A radio antenna hangs under a drone's arm, and its lead comes out of the arm's tube. This part holds the antenna and hides the lead. 200 are needed a year.

Measured from the tube's axis:
- Tube: 50 mm outside, thin-walled. No further holes may be made in it.
- The lead, 1.8 mm thick, leaves by an 8 mm hole in the tube's side, level with the axis. It must reach the antenna, straight below, without being pinched or exposed.
- Antenna: M12 × 1 stud, 6 mm long, pointing up, with an 18 mm flange that needs a flat seat. The lead enters through the stud's middle.
- The antenna is 160 mm long, weighs under 40 g, and is folded level by hand about a joint of its own.
- Outdoors, in rain and vibration.

With no holes allowed in the tube, the collar has to grip by friction. It is a 20 mm wide ring, 60 mm outside, with a 2 mm slit at the top and two ears. One M4 screw, threaded into the far ear, closes it. A cap screw's 7 mm head overlaps the fillet at the near ear's foot, which would stand up to 0.2 mm proud under it. That ear is therefore spot-faced 8 mm across, flush with its side.

The lead sets the inside. A groove 4 mm wide and 3 mm deep runs round the middle of the 50 mm bore, so the 1.8 mm lead passes from the tube's side to the bottom under cover. The 5 mm ring keeps 2 mm of metal over it.

Below, a boss 22 mm wide reaches 35 mm from the axis. That leaves 7 mm of thread under the groove for the 6 mm stud, and a seat for the 18 mm flange. The thread opens into the groove, so the lead goes straight in.

It is milled from 6061-T6: bore, groove and profile first, then faced off, slit, spot-faced and tapped. The flanks are closed: a slot there, even 1.5 mm above the tube's hole, would open the groove to rain. The stud plugs the groove's lowest point, so the water could rise and run into the tube. The slit would let rain in too, so once the screw is tight, its foot is filled with neutral-cure silicone along the full 20 mm.

The part in FreeCAD (millimetres):

```python
"""Antenna collar."""

import math
import FreeCAD as App
import Part
from FreeCAD import Vector

CLEAR = {3: 3.4, 4: 4.5, 5: 5.5, 6: 6.6, 8: 9}
TUBE_D = 50
COLLAR_D = 60
COLLAR_T = 20
COLLAR_DROP = 35
COAX_GROOVE = (4, 3)  # width and depth in the collar's bore: it takes the lead round to the antenna
LEG_SLIT = 2
DOWN = Vector(0, 0, -1)
OUT = Vector(1, 0, 0)
LEFT = Vector(0, 1, 0)
RIGHT = Vector(0, -1, 0)


def drill(shape, d, depth, along, at):
    return shape.cut(Part.makeCylinder(d / 2, depth, Vector(*at), along))


def block(x, y, z):
    """A box between two values on each axis; one number is a centred width."""
    spans = [sorted(v) if isinstance(v, tuple) else (-v / 2, v / 2) for v in (x, y, z)]
    return Part.makeBox(*(b - a for a, b in spans), Vector(*(a for a, b in spans)))


def long_edges(shape, low, high):
    """The edges along x whose distance from the tube's axis is between low and high."""
    centres = [(e, e.CenterOfMass) for e in shape.Edges]
    return [e for e, c in centres if abs(c.x) < 0.01 and low < math.hypot(c.y, c.z) < high]


r = COLLAR_D / 2
collar = Part.makeCylinder(r, COLLAR_T, Vector(-COLLAR_T / 2, 0, 0), OUT)
collar = collar.fuse(block(COLLAR_T, 22, (-COLLAR_DROP, 0)))
collar = collar.fuse(block(COLLAR_T, 14, (0, r + 9))).removeSplitter()
collar = collar.makeFillet(2, long_edges(collar, r + 5, r + 15))
collar = collar.makeFillet(4.2, long_edges(collar, r - 0.01, r + 0.01))
collar = drill(collar, TUBE_D, COLLAR_T, OUT, (-COLLAR_T / 2, 0, 0))
collar = drill(collar, TUBE_D + 2 * COAX_GROOVE[1], COAX_GROOVE[0], OUT, (-COAX_GROOVE[0] / 2, 0, 0))
collar = collar.cut(block(COLLAR_T, LEG_SLIT, (0, r + 10)))  # silicone fills its foot once the screw is tight
collar = drill(collar, 8, 4, LEFT, (0, 7, r + 4.5))  # spot face: the screw's head clears the fillet at the ear's foot
collar = drill(collar, CLEAR[4], 10, LEFT, (0, 0, r + 4.5))
collar = drill(collar, 4, 10, RIGHT, (0, 0, r + 4.5))
collar = drill(collar, 12, COLLAR_DROP, DOWN, (0, 0, 0))  # M12 x 1 for the antenna

result = collar.removeSplitter()
Part.show(result)
```
